This part moves at least 0.011 m³/s of air at 12,000 rpm, turning anticlockwise as seen from the inlet, and joins a fan's shaft to its magnet cup; 200,000 a year. From the cup's open rim as z 0, with z toward the inlet, the steel cup is 33 mm across and 25 mm high, its top pierced by a 6 mm centre hole, four 2.5 mm holes at 5.5 mm radius and eight 3.6 mm vents at 10.2 mm radius; the 2.99 mm shaft, reduced to a 2.6 mm knurl over its last 3.5 mm, ends level with the cup's top, a spring bears at z 20.5, and an 18 mm long ring magnet, 31.3 mm outside and 27.8 mm inside, must sit flush with the rim. The duct's radius is 28.5 mm at z 3 and 28.7 mm at z 24, fixed struts end at z -2.7, a fixed rim of 18 mm radius ends at z -1.7, and a grille stands at z 29.2.

Glass-filled PBT V0 is moulded over shaft and cup, which fixes both true to the blades in one step. Plastic runs through the cup's four inner holes to a 1 mm flange beneath, so the cup is locked without glue. A boss grips the shaft over 4.5 mm and seats the spring.

Five blades sweep 62° each, 310° in all. They don't overlap along the axis, so a two-part mould opens without slides. The tips run at 28 mm radius, 0.5 to 0.7 mm from the duct, and the blades thin from root to tip.

Four ribs inside the cup end at z 18 and stop the magnet flush with the rim.

The hub's rim stands 0.7 mm off the fixed rim. Air enters there, cools the motor and leaves by eight vents in the face. Twelve pockets, 1.1 mm deep, hold balancing putty in the face; more goes inside the rim, where the hub stands 1 mm past the cup.

The model, in FreeCAD:

```python
"""Impeller. Air enters the motor under the hub's rim and leaves by the vents in its face. The rotor is balanced to G6.3 in two planes:
with putty in the pockets of the face, and inside the rim where it stands past the cup.
Here z = 0 is the fan's outlet face, so the cup's open rim lies at z = 9."""

import FreeCAD as App
import Part
from FreeCAD import Vector
from math import cos, radians, sin, tan

DRAFT = 0.6
TUBE_Z = 2.8
TUBE_L = 23.2
LEAD_IN = 0.3
SHAFT_D, SHAFT_Z, SHAFT_L, KNURL_D, KNURL_L = 2.99, 1.1, 32.9, 2.6, 3.5
GROOVE_D = 2.3
GROOVE_W = 0.65
SPRING_L = 3.5
HUB_R, HUB_Z, HUB_TOP, HUB_WALL, HUB_DRAFT = 18, 8, 36, 2, 1
CUP_D, CUP_T, CUP_H, CUP_CORNER, CUP_HOLE = 33, 0.8, 25, 2.4, 6
KEY_HOLE, KEY_R, KEY_HOLES = 2.5, 5.5, 4
VENTS, VENT_D, VENT_R = 8, 3.6, 10.2
CELLS, CELL_R, CELL_DEEP, CELL_WALL = 12, (12.9, 15), 1.1, 1.2  # pockets for balancing putty
MAGNET_L = 18
STOP_W = 1.4
STOP_R = 14.2
BLADES, BLADE_SWEEP, CAMBER, ROOT_R, TIP_R = 5, 62, 0.3, 17, 28
ROOT_Z, TIP_Z, ROOT_T, TIP_T = (9.5, 30), (13, 32), 2.4, 1.5  # trailing and leading edge, thickness along z
PLAY = 0.1
CUP_TOP = HUB_TOP - HUB_WALL
CUP_Z = CUP_TOP - CUP_H
CUP_BORE = CUP_D - 2 * CUP_T
SPRING_Z = TUBE_Z + TUBE_L
BOSS_Z = SPRING_Z + SPRING_L
SECTIONS = [k / 6 for k in range(7)]
AXIS = Vector(0, 0, 1)


def turned(*points):
    """A solid of revolution about z from (radius, z) points."""
    profile = [Vector(0, r, z) for r, z in points]
    return Part.Face(Part.makePolygon(profile + profile[:1])).revolve(Vector(), AXIS, 360)


def around(solid, count):
    """Copies of a solid, evenly spaced about z."""
    return solid.multiFuse([solid.rotated(Vector(), AXIS, 360 * k / count) for k in range(1, count)])


def bar(x, length, z0, width0, z1, width1):
    """A straight bar along x, with its own width at z0 and at z1."""
    profile = [
        Vector(x, -width0 / 2, z0),
        Vector(x, width0 / 2, z0),
        Vector(x, width1 / 2, z1),
        Vector(x, -width1 / 2, z1),
    ]
    return Part.Face(Part.makePolygon(profile + profile[:1])).extrude(Vector(length, 0, 0))


def round_top(solid, radius):
    """A turned solid with its top edge rounded."""
    return solid.makeFillet(radius, [max(solid.Edges, key=lambda edge: edge.CenterOfMass.z)])


def make_shaft():
    groove_z = TUBE_Z - SHAFT_Z - GROOVE_W
    r, knurl_z = SHAFT_D / 2, SHAFT_L - KNURL_L
    return turned(
        (0, 0), (r - LEAD_IN, 0), (r, LEAD_IN),
        (r, groove_z), (GROOVE_D / 2, groove_z), (GROOVE_D / 2, groove_z + GROOVE_W), (r, groove_z + GROOVE_W),
        (r, knurl_z), (KNURL_D / 2, knurl_z), (KNURL_D / 2, SHAFT_L), (0, SHAFT_L),
    )


def dome(d, z0, z1, corner):
    """A round plug from z0 to z1 with its top edge rounded."""
    return round_top(turned((0, z0), (d / 2, z0), (d / 2, z1), (0, z1)), corner)


def make_cup():
    """Open at z = 0. The hub's plastic runs through the inner holes in its top; the outer ones vent the motor."""
    key = Part.makeCylinder(KEY_HOLE / 2, CUP_H, Vector(KEY_R, 0, 0))
    vent = Part.makeCylinder(VENT_D / 2, CUP_H, Vector(VENT_R, 0, 0)).rotated(Vector(), AXIS, 180 / VENTS)
    return (
        dome(CUP_D, 0, CUP_H, CUP_CORNER + CUP_T)
        .cut(dome(CUP_BORE, 0, CUP_H - CUP_T, CUP_CORNER))
        .cut(Part.makeCylinder(CUP_HOLE / 2, CUP_H))
        .cut(around(key, KEY_HOLES))
        .cut(around(vent, VENTS))
    )


def blade_line(u, r=TIP_R):
    """The blade's middle at u, 0 at the trailing edge to 1 at the leading: its angle about z, and (radius, z) at the root and at r."""
    rise = u + CAMBER * u * (1 - u)
    root_z, tip_z = [z0 + (z1 - z0) * rise for z0, z1 in (ROOT_Z, TIP_Z)]
    return u * BLADE_SWEEP, (ROOT_R, root_z), (r, root_z + (tip_z - root_z) * (r - ROOT_R) / (TIP_R - ROOT_R))


def outline(angle, *points):
    """A closed wire from (radius, z) points, in the plane through z at this angle."""
    a = radians(angle)
    corners = [Vector(r * cos(a), r * sin(a), z) for r, z in points]
    return Part.makePolygon(corners + corners[:1])


def loft(wires):
    """A smooth solid through the wires."""
    return Part.makeLoft(wires, True, False, False, 8)


def under_blades(r=TIP_R + 10, bottom=-10):
    """All that lies on the outlet side of the blades and of the ramps from one blade to the next."""
    lofts = []
    for sections in ([(u, 0) for u in SECTIONS], [(1, 0), (0, 360 / BLADES)]):
        wires = []
        for u, turn in sections:
            angle, root, rim = blade_line(u, r)
            wires.append(outline(angle + turn, (ROOT_R, bottom), (r, bottom), rim, root))
        lofts.append(loft(wires))
    return around(lofts[0].fuse(lofts[1]), BLADES)


height, under, stop = HUB_TOP - HUB_Z, CUP_TOP - CUP_T, CUP_Z + MAGNET_L
taper = height * tan(radians(HUB_DRAFT))

wires = []
for u in SECTIONS:
    angle, (r0, z0), (r1, z1) = blade_line(u)
    half = 0.3 + 0.2 * sin(radians(180 * u))
    wires.append(
        outline(angle, (r0, z0 - half * ROOT_T), (r1, z1 - half * TIP_T), (r1, z1 + half * TIP_T), (r0, z0 + half * ROOT_T))
    )
blade = loft(wires)

# under the blades the hub's draft runs the other way
skirt = turned((0, HUB_Z), (HUB_R, HUB_Z), (HUB_R + taper, HUB_TOP), (0, HUB_TOP)).common(under_blades())

# ribs inside the cup that seat the magnet flush with its rim
rib = (
    bar(KEY_R, CUP_D / 2, under, STOP_W, stop, STOP_W - 2 * (under - stop) * tan(radians(DRAFT)))
    .common(dome(CUP_BORE, 0, under, CUP_CORNER))
    .cut(turned((0, stop), (STOP_R, stop), (STOP_R - 0.3, under - 3), (STOP_R - 2, under - 1), (0, under - 1)))
)
stops = around(rib, KEY_HOLES)

hub = turned((0, HUB_Z), (HUB_R - PLAY, HUB_Z), (HUB_R - PLAY - taper, HUB_TOP), (0, HUB_TOP))
impeller = round_top(hub, HUB_WALL).fuse(skirt).fuse(around(blade, BLADES))

# inside: the cup's room, and the shaft's boss with its flange under the cup's holes
boss = turned(
    (0, BOSS_Z), (CUP_HOLE / 2 + 0.2, BOSS_Z), (CUP_HOLE / 2 + 0.3, under - 1), (KEY_R + KEY_HOLE - 0.1, under - 1),
    (KEY_R + KEY_HOLE, under), (KEY_R + KEY_HOLE, CUP_TOP), (0, CUP_TOP),
)
boss = boss.cut(make_cup().translated(Vector(0, 0, CUP_Z))).cut(make_shaft().translated(Vector(0, 0, SHAFT_Z)))
impeller = impeller.cut(dome(CUP_D, 0, CUP_TOP, CUP_CORNER + CUP_T)).fuse(boss).fuse(stops)

vent = Part.makeCone(VENT_D / 2, VENT_D / 2 - PLAY / 2, HUB_WALL, Vector(VENT_R, 0, CUP_TOP))
impeller = impeller.cut(around(vent.rotated(Vector(), AXIS, 180 / VENTS), VENTS))

# the pockets narrow towards their floor, so the walls between them widen
floor, lean = HUB_TOP - CELL_DEEP, CELL_DEEP * tan(radians(2))
walls = around(bar(CELL_R[1] - 3, 6, floor, CELL_WALL + 2 * lean, HUB_TOP, CELL_WALL), CELLS)
cells = turned((CELL_R[0] + lean, floor), (CELL_R[1] - lean, floor), (CELL_R[1], HUB_TOP), (CELL_R[0], HUB_TOP)).cut(walls)

result = impeller.cut(cells).removeSplitter()
Part.show(result)
```
